We need the piece that joins an aluminium centrifuge rotor to its spindle, 600 a year. Take the rotor's downward-facing shoulder as zero, up as positive.

Below zero the rotor has a 35 mm bore, with a 0.8 mm corner radius at the shoulder. Above it is a 25.4 mm bore up to +21 mm, where a nut with an M22 × 1.5 thread, 13 mm long, bears on the rotor. The bore in the nut ends at +36.5 mm. The two must clamp the rotor with 15 kN. The bore fit should only centre: the aluminium can't stand lasting tension.

The spindle has a 50° included taper, 28 mm at its big end, which seats at −41.1 mm. Its slotted nose fits a 16 mm bore and drives through two 3 mm dowels, 12 mm long, centred at −20 mm. Torque is 5 N m. An 8 mm stem passes down the middle; its 12 mm wide cross pin stays above +25 mm. The rotor is lifted on and off daily, sometimes dry, and gets steamed at 121 °C.

The spindle seat has to survive daily lifting, and the clamp needs a strong thread in a thin wall, so I turn the hub from 17-4PH bar, aged to H1150. The weakest section is the 19.7 mm relief behind the thread, over the 16 mm bore: 104 mm², so 15,000 / 104 = 144 MPa, which is modest for this steel.

The 34.8 mm flange takes the clamp on its upper face, chamfered 0.8 mm to clear the rotor's corner radius. The seat is ground to 25.42 mm, which grips by only 0.02 mm, with a tapered lead at its top.

At 25° a side the taper lets go even when dry. Below it a 45° funnel opens to 33.8 mm to catch the spindle's tip. One cross hole, reamed to 2.985 mm, holds both dowels. Pressed flush with the flange, each stands 2.6 mm into the bore, and the rotor's bore keeps them from flying out.

CAD program (build123d, mm):

```python
"""Hub. Heights count up from the rotor's foot; the brief's zero, the rotor's shoulder, is at SEAT_Z = 100."""

import math
from build123d import *

EDGE = 0.5  # broken edges
BOSS_TOP = 121
SPINDLE_BORE = 35
SEAT_D, SEAT_Z, SEAT_BLEND = 25.4, 100, 0.8  # the hub's 1 inch seat and its shoulder, in the boss, which hardly grows at speed
HUB_FOOT, HUB_FLANGE_D, HUB_BORE = 56, SPINDLE_BORE - 0.2, 16
HUB_GRIP = 0.02  # centres the body, and leaves under 40 MPa of hoop stress in it; the seat's top 8 stay tight at top speed
HUB_THREAD = 22
HUB_TIP = 132
HUB_RELIEF_D, HUB_RELIEF_W = 19.7, 3
TAPER_D = 28  # seat for the centrifuge's spindle, the maker's own size
TAPER_ANGLE, FUNNEL_ANGLE = 25, 45  # the taper lets go of a dry spindle, and the funnel leads the spindle's tip into it
DRIVE_PIN_D = 3
DRIVE_PIN_Z = 80
DRIVE_PIN_HOLE = DRIVE_PIN_D - 0.015  # reamed undersize


def tan(angle):
    return math.tan(math.radians(angle))


FUNNEL_D = HUB_FLANGE_D - 2 * EDGE
TAPER_FOOT = HUB_FOOT + (FUNNEL_D - TAPER_D) / 2 / tan(FUNNEL_ANGLE)
TAPER_TOP = TAPER_FOOT + (TAPER_D - HUB_BORE) / 2 / tan(TAPER_ANGLE)
HUB_RELIEF_Z = BOSS_TOP - EDGE
ACROSS = Rot(0, 90, 0)


def outline(corners):
    """Half section of a turned piece. A corner is (diameter, z), or (diameter, z, radius) where it is rounded."""
    with BuildSketch() as half:
        Polygon(*[(d / 2, z) for d, z, *_ in corners], align=None)
        for d, z, radius in (corner for corner in corners if len(corner) == 3):
            fillet(half.vertices().sort_by_distance((d / 2, z))[0], radius)
    return half.sketch


HUB_SCREW = [(HUB_RELIEF_D, HUB_TIP), (HUB_THREAD, HUB_TIP - (HUB_THREAD - HUB_RELIEF_D) / 2), (HUB_THREAD, HUB_RELIEF_Z)]
HUB_SEAT = [(SEAT_D - EDGE, HUB_RELIEF_Z), (SEAT_D + HUB_GRIP, HUB_RELIEF_Z - 1), (SEAT_D + HUB_GRIP, SEAT_Z),
            (HUB_FLANGE_D - 2 * SEAT_BLEND, SEAT_Z), (HUB_FLANGE_D, SEAT_Z - SEAT_BLEND)]
HUB_TAPER = [(FUNNEL_D, HUB_FOOT), (TAPER_D, TAPER_FOOT), (HUB_BORE, TAPER_TOP)]

with BuildPart() as hub:
    with BuildSketch(Plane.XZ):
        add(outline(HUB_SCREW + HUB_SEAT + [(HUB_FLANGE_D, HUB_FOOT)] + HUB_TAPER + [(HUB_BORE, HUB_TIP)]))
        with Locations((HUB_RELIEF_D / 2, HUB_RELIEF_Z)):
            Rectangle(HUB_THREAD, HUB_RELIEF_W, align=Align.MIN, mode=Mode.SUBTRACT)
    revolve(axis=Axis.Z)
    with Locations(Pos(0, 0, DRIVE_PIN_Z) * ACROSS):
        Hole(DRIVE_PIN_HOLE / 2)

result = hub.part
```
